This is the moving tube of a table column; it slides over a fixed post and carries the top. Datum: the column's axis at the tube's lower end; x points away from the bed.

- The post has a nose of 21 mm radius centred at x = -21, sides at y = ±30 and a 30 mm wide back at x = 26. Pads need 3.4 mm all round.
- Two rollers in the post's head press at x = 28, between 16.5 and 25.5 mm either side of centre.
- Nose pad and rollers each carry 1.9 kN. They must stay 80 mm apart at full height, when the tube's upper end is 423 mm above the rollers' axle; the pad's centre is 8 mm up.
- Upper end: four M6 screws at x = ±28, y = ±33. Lower end: 4.2 mm tapping screws at the same places.
- Back face: two M4 screws, 206 and 224 mm up.
- One side: two M5 set screws at x = ±15, 8 mm up.
- Each side has a dovetail rail, 14 mm at its face, 11 mm at its root, 3 mm high. An M3 stop screw sits in the middle of each rail, 26 mm up.
- 2,000 a year.

Rails, pad seats, roller tracks and screw ports all run lengthwise, so one 6063 extrusion can hold them all. A plain tube would need each added.

The side facing the bed bows out around the round pad seat and is 5.6 mm thick at its middle, where 1.9 kN presses. At the back, two raised tracks make the wall 6 mm thick under the rollers. The 4.6 mm between them gives the M4 screws enough thread.

Each dovetail is formed by two slots cut 3 mm into the side. Flat lands inside the tube back them up, leave 2.6 mm under the slots and also guide the post sideways. Ports in the corners are tapped M6 at the top and left at 3.3 mm below for the tapping screws.

A length of 516 mm leaves 84 mm between pad and rollers at full height. The tube is sawn, drilled and tapped in a jig, then powder coated with its ends and the tapped holes in its faces plugged to keep the sliding faces and the threads bare.

CAD program (FreeCAD, mm):

```python
"""Outer tube."""

from math import atan2, degrees, radians, sin

import FreeCAD as App
import Part
from FreeCAD import Vector

WALL, DIE_R = 2.5, 0.5
BOW_WALL = 5
INNER_Y = 60
NOSE_X = -21
NOSE_D = 42
SPINE_X = 26
OUTER_L, OUTER_X, OUTER_Y, OUTER_R = 516, 68, 78, 6
BOW_X, BOW_W = -51, 63
SEAT_X, LAND_W, TRACK_X, TRACK_Y = -41.5, 39, 28, 16  # inside the outer tube: nose pad's seat, side lands, roller tracks
RAIL_W, RAIL_ROOT, RAIL_SLOT, RAIL_DEPTH, RAIL_SCREW_Z = 14, 11, 4, 3, 26  # accessory rails
PORT_D = 3.3
PORT_BOSS = 10
PORT_SLOT = 2
PORT_THREAD = 20
PORT_DEPTH = 24
OUTER_PORTS = [(x, y) for x in (-28, 28) for y in (-33, 33)]
PAD_T = 3
PAD_H = 16
PAD_PLAY = 0.2
GIB_XS = (-15, 15)
GIB_Z = PAD_H / 2
STAY_FOOT = 240
SLEEVE_T = 16
BRACKET_T = 2
BRACKET_HOLES = [(16, 12), (34, 12)]
WASHER_T = 1.6
TUBE_GAP = PAD_T + 2 * PAD_PLAY
BACK_WALL = OUTER_X / 2 - SPINE_X - TUBE_GAP
LAND_Y = INNER_Y / 2 + TUBE_GAP
TUBE_STAY_SCREWS = [(SLEEVE_T / 2 + WASHER_T + BRACKET_T - y, STAY_FOOT - x) for x, y in BRACKET_HOLES]  # y, z; between the roller tracks

X_AXIS, Y_AXIS, Z_AXIS = Vector(1, 0, 0), Vector(0, 1, 0), Vector(0, 0, 1)


def traced(wire):
    """The lines and arcs of a closed wire in order: start, middle, end, and an arc's centre."""
    edges = []
    for edge in wire.Edges:
        if edge.Length > 1e-4:
            first, last = edge.FirstParameter, edge.LastParameter
            centre = edge.Curve.Center if isinstance(edge.Curve, Part.Circle) else None
            edges.append((edge.valueAt(first), edge.valueAt((first + last) / 2), edge.valueAt(last), centre))
    point = edges[0][0]
    path = []
    while edges:
        edge = min(edges, key=lambda e: min((p - point).Length for p in (e[0], e[2])))
        edges = [e for e in edges if e is not edge]
        start, end = sorted((edge[0], edge[2]), key=lambda p: (p - point).Length)
        path.append((start, edge[1], end, edge[3]))
        point = end
    return path


def heading(corner, middle, centre):
    """The direction in which a line or an arc leaves a corner."""
    way = middle - corner
    if centre is not None:
        radial = (corner - centre).normalize()
        way = way - radial * way.dot(radial)
    return way.normalize()


def distance(point, corner, normal, centre):
    """How far a point is from a line or an arc, on the side of the normal, and the direction away from it."""
    if centre is None:
        return (point - corner).dot(normal), normal
    side = 1 if (centre - corner).dot(normal) > 0 else -1
    inward = centre - point
    return side * ((corner - centre).Length - inward.Length), inward.normalize() * side


def rounded_corner(before, after, radius):
    """Start, middle and end of the arc that rounds a corner; a smooth joint has no middle."""
    corner = before[2]
    u = heading(corner, before[1], before[3])
    v = heading(corner, after[1], after[3])
    if u.cross(v).Length < sin(radians(5)):
        return corner, None, corner
    normal_u = (v - u * u.dot(v)).normalize()
    normal_v = (u - v * u.dot(v)).normalize()
    centre = corner
    for _ in range(20):
        du, nu = distance(centre, corner, normal_u, before[3])
        dv, nv = distance(centre, corner, normal_v, after[3])
        det = nu.x * nv.y - nu.y * nv.x
        eu, ev = radius - du, radius - dv
        centre = centre + Vector((eu * nv.y - ev * nu.y) / det, (ev * nu.x - eu * nv.x) / det, 0)
    nu = distance(centre, corner, normal_u, before[3])[1]
    nv = distance(centre, corner, normal_v, after[3])[1]
    return centre - nu * radius, centre + (corner - centre).normalize() * radius, centre - nv * radius


def rounded(wire, radius):
    """A closed wire with its sharp corners rounded."""
    path = traced(wire)
    corners = [rounded_corner(path[i - 1], path[i], radius) for i in range(len(path))]
    edges = []
    for i, (_, middle, _, centre) in enumerate(path):
        first, arc_middle, start = corners[i]
        end = corners[(i + 1) % len(path)][0]
        if arc_middle is not None:
            edges.append(Part.Arc(first, arc_middle, start).toShape())
        if centre is None:
            edges.append(Part.LineSegment(start, end).toShape())
        else:
            edges.append(Part.Arc(start, middle, end).toShape())
    return Part.Wire(edges)


def bar(wire):
    """A closed wire at z = 0, filled and extruded to the length of the tube."""
    return Part.Face(wire).extrude(Vector(0, 0, OUTER_L))


def polygon(points):
    return Part.makePolygon([Vector(x, y, 0) for x, y in [*points, points[0]]])


def rounded_rect(width, height, radius):
    x, y = width / 2, height / 2
    return bar(rounded(polygon([(-x, -y), (x, -y), (x, y), (-x, y)]), radius))


def outer_outline(grow=0):
    sag = -OUTER_X / 2 - BOW_X
    radius = (BOW_W**2 / 4 + sag**2) / (2 * sag)
    body = rounded_rect(OUTER_X + 2 * grow, OUTER_Y + 2 * grow, OUTER_R + grow)
    bow = Part.makeCylinder(radius + grow, OUTER_L, Vector(BOW_X + radius, 0, 0))
    return body.fuse(bow).removeSplitter()


def at_port(shape, x, y):
    """A shape moved from the origin to a port, its x axis turned toward the axis of the tube."""
    return shape.rotated(Vector(0, 0, 0), Z_AXIS, degrees(atan2(-y, -x))).translated(Vector(x, y, 0))


def extrusion(outline, hollow, ports):
    """A hollow section with screw ports that open toward its axis, and rounded corners."""
    slot_l = PORT_BOSS / 2 + 1
    boss = Part.makeCylinder(PORT_BOSS / 2, OUTER_L)
    hole = Part.makeCylinder(PORT_D / 2, OUTER_L)
    slot = Part.makeBox(slot_l, PORT_SLOT, OUTER_L, Vector(0, -PORT_SLOT / 2, 0))
    section = outline.cut(hollow.cut([at_port(boss, x, y) for x, y in ports]))
    for x, y in ports:
        section = section.cut(at_port(hole, x, y)).cut(at_port(slot, x, y))
    section = section.removeSplitter()
    face = min(section.Faces, key=lambda f: f.BoundBox.ZMax)
    outer = face.OuterWire
    inner = [w for w in face.Wires if not w.isSame(outer)]
    return bar(rounded(outer, DIE_R)).cut([bar(rounded(w, DIE_R)) for w in inner])


def railed_outline():
    face, floor = OUTER_Y / 2, OUTER_Y / 2 - RAIL_DEPTH
    outline = outer_outline()
    for x, y in ((1, 1), (-1, 1), (1, -1), (-1, -1)):  # two slots on each side leave a dovetail rail
        slot = [(RAIL_ROOT / 2, floor), (RAIL_W / 2 + RAIL_SLOT, floor), (RAIL_W / 2 + RAIL_SLOT, face), (RAIL_W / 2, face)]
        outline = outline.cut(bar(polygon([(x * u, y * v) for u, v in slot])))
    return outline


def outer_tube():
    wall = OUTER_Y / 2 - WALL
    inside = outer_outline(-WALL)
    hollow = inside.translated(Vector(BOW_WALL - WALL, 0, 0)).common(inside.translated(Vector(WALL - BACK_WALL, 0, 0)))
    hollow = hollow.cut(Part.makeBox(OUTER_X, 2 * OUTER_Y, OUTER_L, Vector(SEAT_X - OUTER_X, -OUTER_Y, 0)))
    hollow = hollow.fuse(Part.makeCylinder(NOSE_D / 2 + TUBE_GAP, OUTER_L, Vector(NOSE_X, 0, 0))).removeSplitter()
    land = rounded_rect(LAND_W, 2 * (wall - LAND_Y), 1)
    for y in (wall, -wall):
        hollow = hollow.cut(land.translated(Vector(0, y, 0)))
    for y in (-wall, TRACK_Y):
        hollow = hollow.cut(Part.makeBox(BACK_WALL, wall - TRACK_Y, OUTER_L, Vector(TRACK_X, y, 0)))
    return extrusion(railed_outline(), hollow, OUTER_PORTS)


def tapped_port():
    """An M6 thread and its core hole, up from z = 0."""
    thread = Part.makeCylinder(3, PORT_THREAD)
    core = Part.makeCylinder(2.5, PORT_DEPTH)
    tip = Part.makeCone(2.5, 0, 1.5, Vector(0, 0, PORT_DEPTH))
    return thread.multiFuse([core, tip]).removeSplitter()


tube = outer_tube()

port = tapped_port().rotated(Vector(0, 0, 0), X_AXIS, 180)
ports = [at_port(port, x, y).translated(Vector(0, 0, OUTER_L)) for x, y in OUTER_PORTS]
rail_screws = Part.makeCylinder(1.5, OUTER_Y, Vector(0, -OUTER_Y / 2, RAIL_SCREW_Z), Y_AXIS)
stay_screws = [
    Part.makeCylinder(2, 4 * WALL, Vector(OUTER_X / 2 - 2 * WALL, y, z), X_AXIS)
    for y, z in TUBE_STAY_SCREWS
]
gib_screws = [Part.makeCylinder(2.5, OUTER_Y, Vector(x, INNER_Y / 2, GIB_Z), Y_AXIS) for x in GIB_XS]

result = tube.cut(ports).cut(rail_screws).cut(stay_screws).cut(gib_screws).removeSplitter()
Part.show(result)
```
